This is one cheek of a whale's head that serves as a wooden tissue box; it must show a mouth and an eye, and help carry a hand leaning on the lid with 100 N. From its nose end, lower edge and outer face, it runs 122 mm to the rear and 90 mm up, between a glued floor and a loose lid, and the floor's raised middle begins 6.2 mm in. At the corners it meets a 6 mm nose wall and an 8 mm rear wall, both of rosewood with level grain, whose ends are mitred at 45° through their outer 4 mm and cut off square from there inward, 4 mm inside this cheek's outer face; the nose wall has a notch 6 mm high, centred 18 mm up and 2 mm deep, where the mouth runs out. The firm makes 300 a year, for dry rooms and damp cloths.

Rosewood, 6 mm thick, with the grain lengthwise, swells in height together with the end walls. Each end is mitred through the outer 4 mm. The inner 2 mm is cut back by 6 mm at the nose and 8 mm at the rear, so the square ends of the neighbours seat in a rebate and the box cannot slide out of square in the clamp.

The mouth continues the nose wall's notch: a groove 6 mm high and 76 mm long. It is 2 mm deep, which leaves 2 mm of the mitred lip behind it. The eye is an 8 mm through hole on the same line, 96 mm from the nose.

The wall is routed inside up for the joints and the eye, then turned over for the mouth, whose square corners keep a 1 mm cutter radius. The lips, the eye's rim, the top edge and the outer corners are eased by 0.5 mm.

The part in OpenSCAD (millimetres):

```openscad
// Near wall, the whale's left cheek: x = 0 at mid-length, the nose end at x = 61, the outer face on z = 0.

$fn = 96;

SIZE = 100; // height and width of the whale
EASE = 0.5; // chamfer on the edges that a hand meets
HEAD_L = 122;
FLOOR_T = 3;
LID_T = 7;
WALL_H = SIZE - FLOOR_T - LID_T;
WALL_T = 6;
REAR_T = 8; // thickness of the rear wall
MITRE = 4; // the outer part of each corner is mitred, the rest rebated
MOUTH_L = 76;
MOUTH_W = 6;
MOUTH_DEPTH = 2; // a little shallow, to leave 2 mm of the mitre's lip behind it
MOUTH_R = 1; // the mouth's square corners keep the cutter's radius
FACE_Y = 18; // mouth and eye lie on one line
EYE_X = 96;
EYE_D = 8;

nose = HEAD_L / 2;
eps = 0.01; // overlap of the cutters

// A wall lying inside up, its lower edge on y = 0, its left and right end mitred and rebated.
module make_wall(length, thickness, rebates) {
    end = length / 2;
    difference() {
        translate([0, WALL_H, 0])
            rotate([90, 0, 0])
                linear_extrude(WALL_H)
                    polygon([
                        [-end + EASE, 0],
                        [end - EASE, 0],
                        [end - EASE / 2, EASE / 2], // the chamfer meets the mitre
                        [end - MITRE, MITRE],
                        [end - rebates[1], MITRE],
                        [end - rebates[1], thickness],
                        [-end + rebates[0], thickness],
                        [-end + rebates[0], MITRE],
                        [-end + MITRE, MITRE],
                        [-end + EASE / 2, EASE / 2]
                    ]);

        // chamfer along the upper edge
        translate([0, WALL_H - EASE, 0])
            rotate([45, 0, 0])
                translate([-end, -EASE, -2 * EASE])
                    cube([length, 4 * EASE, 2 * EASE]);
    }
}

// Spans the mouth's outline between copies of a child in its four corners.
module mouth_hull() {
    translate([nose, FACE_Y, 0])
        hull()
            for (x = [-1, 1], y = [-1, 1])
                translate([x * (MOUTH_L - MOUTH_R), y * (MOUTH_W / 2 - MOUTH_R), -eps])
                    children();
}

module mouth() {
    mouth_hull()
        cylinder(r = MOUTH_R, h = MOUTH_DEPTH + eps);
}

// eased lips
module lips() {
    mouth_hull()
        cylinder(r1 = MOUTH_R + EASE + eps, r2 = MOUTH_R, h = EASE + eps);
}

module eye() {
    translate([nose - EYE_X, FACE_Y, -eps]) {
        cylinder(d = EYE_D, h = WALL_T + 2 * eps);
        cylinder(d1 = EYE_D + 2 * (EASE + eps), d2 = EYE_D, h = EASE + eps);
    }
}

difference() {
    make_wall(HEAD_L, WALL_T, [REAR_T, WALL_T]);
    mouth();
    lips();
    eye();
}
```
